- Carries two small solenoid valves on a moving ram and connects each to a supply hose and an outlet hose. One line holds -80 kPa, the other +10 kPa.
- Datum: the ram's front face, on its centreline. x to the right, y up.
- Ram: 32 mm wide, with a groove 14 mm wide and 4 mm deep down its middle, and M5 threads in the groove's floor at y = ±12.
- Valves: 15 mm wide, upright. Each seals on a flat face with two 2 mm ports 10 mm apart, one above the other, and has M3 holes 5 mm right and 5 mm up, and 5 mm left and 5 mm down, from its middle.
- Hoses: 6 mm, on M5 barbs with 3 mm of thread. Supplies come from above, outlets leave below.
- A case 53 mm wide sits on the ram from y = 36.5 upward, in the supplies' way.
- Five a year.

The hoses come down past a case that reaches 26.5 mm to the right, so the valves can't sit on the ram's centreline. I let the block overhang to 68 mm and put the valves at x = 40 and 58, which leaves 3 mm between them.

It is milled from 6061-T6, 84 x 44 x 14 mm, and the air ways are drilled straight in from the top and bottom edges. Each way is also the tapping hole for its M5 barb. It stops 3.5 mm short of the middle, so 7 mm of solid metal parts supply from outlet and the air has to go through the valve. Two 2 mm holes from the valve's face meet the ways. No plugs are needed.

The valves' M3 threads pass the ways with 1.4 mm of wall. A tongue, 13.8 mm wide and 2 mm high, lines the block up in the ram's groove, and the M5 heads are sunk below the face.

CAD program (CadQuery, mm):

```python
"""Manifold. Supply comes in at +y, passes a valve on the face, and leaves at -y."""

import cadquery as cq

PITCH = {3: 0.5, 4: 0.7, 5: 0.8, 6: 1, 10: 1.5}
TAP_DRILL = {3: 2.5, 4: 3.3, 5: 4.2, 6: 5, 10: 8.5}
CLEAR = {3: 3.4, 4: 4.5, 5: 5.5, 6: 6.6, 10: 11}
COUNTERBORE = {3: 6, 4: 8, 5: 9.5, 6: 11}
UNDER_TAP = 3  # pitches of drilled hole under a blind thread
PLAY = 0.2  # across a tongue
TABLE_R = 2
RAM_W = 32
RAM_GROOVE_W = 14
PLATE_R = 1
TONGUE_W, TONGUE_H = RAM_GROOVE_W - PLAY, 2
MANIFOLD_H = 44
MANIFOLD_T = 14
MANIFOLD_RIGHT = 68
MANIFOLD_BOLT = 12
MANIFOLD_GRIP = 6
VALVE_XS, VALVE_PORT, VALVE_PORT_D, VALVE_BOLTS, VALVE_TAP = (40, 58), 5, 2, [(-5, -5), (5, 5)], 6.5
MANIFOLD_WAY = MANIFOLD_H / 2 - VALVE_PORT + 1.5
PORT_TAP = 4.5

width = MANIFOLD_RIGHT + RAM_W / 2
tongue = (
    cq.Workplane("XY")
    .rect(TONGUE_W, MANIFOLD_H)
    .extrude(-TONGUE_H)
    .edges("|Z")
    .fillet(PLATE_R)
)
manifold = (
    cq.Workplane("XY")
    .center(MANIFOLD_RIGHT - width / 2, 0)
    .rect(width, MANIFOLD_H)
    .extrude(MANIFOLD_T)
    .edges("|Z")
    .fillet(TABLE_R)
    .union(tongue)
)

top = cq.Workplane("XY", origin=(0, 0, MANIFOLD_T))
manifold = (
    manifold.copyWorkplane(top)
    .pushPoints([(0, -MANIFOLD_BOLT), (0, MANIFOLD_BOLT)])
    .cboreHole(CLEAR[5], COUNTERBORE[5], MANIFOLD_T - MANIFOLD_GRIP)
    .copyWorkplane(top)
    .pushPoints([(x, y) for x in VALVE_XS for y in (-VALVE_PORT, VALVE_PORT)])
    .hole(VALVE_PORT_D, MANIFOLD_T / 2)
    .copyWorkplane(top)
    .pushPoints([(x + dx, dy) for x in VALVE_XS for dx, dy in VALVE_BOLTS])
    .cboreHole(TAP_DRILL[3], 3, VALVE_TAP, VALVE_TAP + UNDER_TAP * PITCH[3])
)

for side in (-1, 1):
    face = cq.Plane(origin=(0, side * MANIFOLD_H / 2, MANIFOLD_T / 2), xDir=(1, 0, 0), normal=(0, side, 0))
    manifold = (
        manifold.copyWorkplane(cq.Workplane(face))
        .pushPoints([(x, 0) for x in VALVE_XS])
        .cboreHole(TAP_DRILL[5], 5, PORT_TAP, MANIFOLD_WAY)
    )

result = manifold
```
